The drum of a drone's cargo winch winds 8 mm rope that carries 65 kg. 10 m must run out, with five turns left on. Lengths count from the middle of the winding, drive side positive.

- Side plates: inner faces at −42 and +53 mm.
- Idle side: bearing 25 × 37 × 7 mm in the plate, from −48 to −41 mm. An encoder magnet, 20 × 6 mm, sits in the drum's end, outer face at −49 mm.
- Drive side: the reducer's body, 60 mm across, reaches in from the plate to −4 mm. Bearing 60 × 78 × 10 mm sits on it, from +41 to +51 mm.
- Reducer shaft: 16 mm, from −39 to −8 mm, with a 5 mm key 28 mm long.
- The drive gives 43 N m continuously, 80 at peak.
- A roller of 24 mm runs parallel, its axis 89 mm from the drum's.
- The rope's end must be held and be replaceable.
- Wet; 20,000 a year.

The reducer fills the middle, so the drum is a shell round it. A 64 mm bore clears the 60 mm body, and a 4 mm wall makes the core 72 mm.

Between flanges 72 mm apart lie nine turns a layer. Four layers hold about 11.4 m, enough for 10 m and five turns. The top layer runs at 61 mm radius, where 638 N needs 39 N m. The 150 mm flanges stand 10 mm above the rope and clear the roller by 2 mm.

The hub is solid for 32 mm round the shaft. 39 N m at 8 mm is 4.9 kN on the key, or 87 MPa on the 2 mm of its flank that stands in the hub. That, and the thin core, call for 7075-T6. A forged spool saves cutting the winding space from solid; turning then sets both bearing seats.

The rope passes through a 9 mm hole across the hub, beside the shaft, and its knot lies in a 16 mm pocket. At full thickness it wouldn't fit: an overhand knot in 8 mm rope is about 24 mm across, 8 mm too much, and would stand up into the winding. So the rope's last 150 mm is thinned to a third of its strands, about 4.6 mm thick, before it is threaded and knotted. The knot is then about 14 mm across, which enters the pocket but can't pass the hole, and the five turns left on take most of the pull off it. Untying it frees the rope from the drum; a new rope's end is thinned in the same way. The shoulder behind the large bearing is relieved so that it touches only the outer ring.

CAD program (OpenSCAD, mm):

```openscad
// Winch drum. The reducer lies inside it and drives its hub by a key. The line's end passes through the core, and its stopper knot lies in a pocket.

$fn = 240;

eps = 0.01;
LEAD_IN = 0.5;
PRESS = 0.02;
K5 = 0.01;
CORE_D = 72;
FLANGE_D = 150;
DRUM_HALF = 36;
DRUM_FLANGE = 4;
ANCHOR_AT = [CORE_D / 2, -19, -21];
ANCHOR_D = 9;
KNOT_POCKET = [16, 28];  // the pocket takes the knot of a tail thinned to 4.6 mm
OUTPUT_D = 16;
KEY_W = 5;
KEYWAY = 10.3;
REDUCER_D = 60;
CHEEK_T = 8;
IDLE_X = -50;
DRIVE_X = 53;

// 6805 and 6812
SMALL_BEARING = [25, 37, 7];
LARGE_BEARING = [REDUCER_D, 78, 10];

DRUM_END = IDLE_X + 1;
DRUM_SHOULDER = IDLE_X + CHEEK_T + 1;
DRUM_MOUTH = DRIVE_X - 2;
DRUM_EDGE = DRUM_HALF + DRUM_FLANGE;
DRUM_HUB = [-40, -8];
STUB_R = (SMALL_BEARING[0] + K5) / 2;
DRUM_SEAT = DRUM_MOUTH - LARGE_BEARING[2];
RELIEF_R = 37;  // relieved, the large bearing's shoulder touches its outer ring only

// Profiles of (radius, z): up the outside, then back down the inside
DRUM_OUTSIDE = [
    [SMALL_BEARING[0] / 2 - LEAD_IN, DRUM_END],
    [STUB_R, DRUM_END + LEAD_IN],
    [STUB_R, DRUM_SHOULDER],
    [14, DRUM_SHOULDER],
    [14, -DRUM_EDGE],
    [FLANGE_D / 2, -DRUM_EDGE],
    [FLANGE_D / 2, DRUM_EDGE],
    [44, DRUM_EDGE],
    [44, DRUM_MOUTH]
];
DRUM_INSIDE = [
    [LARGE_BEARING[1] / 2 + LEAD_IN, DRUM_MOUTH],
    [(LARGE_BEARING[1] - PRESS) / 2, DRUM_MOUTH - LEAD_IN],
    [(LARGE_BEARING[1] - PRESS) / 2, DRUM_SEAT],
    [RELIEF_R, DRUM_SEAT],
    [RELIEF_R, DRUM_SEAT - 1],
    [32, DRUM_SEAT - 1],
    [32, DRUM_HUB[1]],
    [OUTPUT_D / 2, DRUM_HUB[1]],
    [OUTPUT_D / 2, DRUM_HUB[0]],
    [10, DRUM_HUB[0]],
    [10, DRUM_END]
];

module drum_body() {
    rotate_extrude()
        difference() {
            polygon(concat(DRUM_OUTSIDE, DRUM_INSIDE));
            translate([CORE_D / 2, -DRUM_HALF])
                square([FLANGE_D, 2 * DRUM_HALF]);
        }
}

module keyway() {
    translate([0, -KEY_W / 2, DRUM_END - eps])
        cube([KEYWAY, KEY_W, DRUM_HUB[1] - DRUM_END + 2 * eps]);
}

// The line's hole across the core, and the knot's pocket with its drill point
module anchor() {
    r = KNOT_POCKET[0] / 2;
    depth = KNOT_POCKET[1];
    translate(ANCHOR_AT)
        rotate([0, -90, 0]) {
            cylinder(d = ANCHOR_D, h = CORE_D);
            rotate_extrude()
                polygon([
                    [0, 0],
                    [r, 0],
                    [r, depth],
                    [r - 3 * tan(118 / 2), depth + 3],
                    [0, depth + 3]
                ]);
        }
}

difference() {
    drum_body();
    keyway();
    anchor();
}
```
